Filler cap, return filter and suction strainer all screw into a hydraulic reservoir made of 3 mm steel, and each needs a threaded seat welded into the wall. One design should serve all three, 240 a year.

Every fitting has a G 3/4 thread, 14 mm long, and seals on the seat's outer face. The wall has 35 mm holes. Measured outward from the wall's inner surface, the outer face is at 32 mm for the filler, 12 mm for the filter and about 13 mm for the strainer. The strainer's mesh, 23 mm in diameter, passes right through. At the filter, a return pipe of 30 mm outside and 27 mm inside diameter is welded to the inner end. The joints must hold oil.

The filler sets the length: its face stands 32 mm out, and the piece must still reach through the wall to be welded. At 35 mm it projects 3 mm inside. In the other two places the same piece simply sits deeper, with about 22 mm inside the tank, so one part number is enough.

I turn it from S235 bar, which welds to the tank without trouble, then drill, bore and tap it G 3/4 right through. The thread can then be used from either end, and the strainer's mesh has a clear way.

The outside is 34.8 mm, a slip fit in the 35 mm hole. Over the 26.4 mm thread that leaves 4.2 mm of wall, enough for the weld and for a flat sealing face. At the inner end the return pipe stands on the face with a 2.4 mm step round it, where its fillet weld goes.

CAD program (build123d, mm):

```python
"""Tank boss."""

from collections import namedtuple
from build123d import *

WELD_PLAY = 0.2  # a piece that is welded into a hole is this much under it
BOSS_D = 35
BOSS_L = 35
Port = namedtuple("Port", "d pitch stud hexagon bore rise")
G34 = Port(26.44, 1.814, 14, 32, 18, 0)


def round_tube(d, wall, length):
    with BuildPart() as tube:
        with BuildSketch():
            Circle(d / 2)
            Circle(d / 2 - wall, mode=Mode.SUBTRACT)
        extrude(amount=length)
    return tube.part


hole = BOSS_D
port = G34
length = BOSS_L

result = round_tube(hole - WELD_PLAY, (hole - WELD_PLAY - port.d) / 2, length)
```
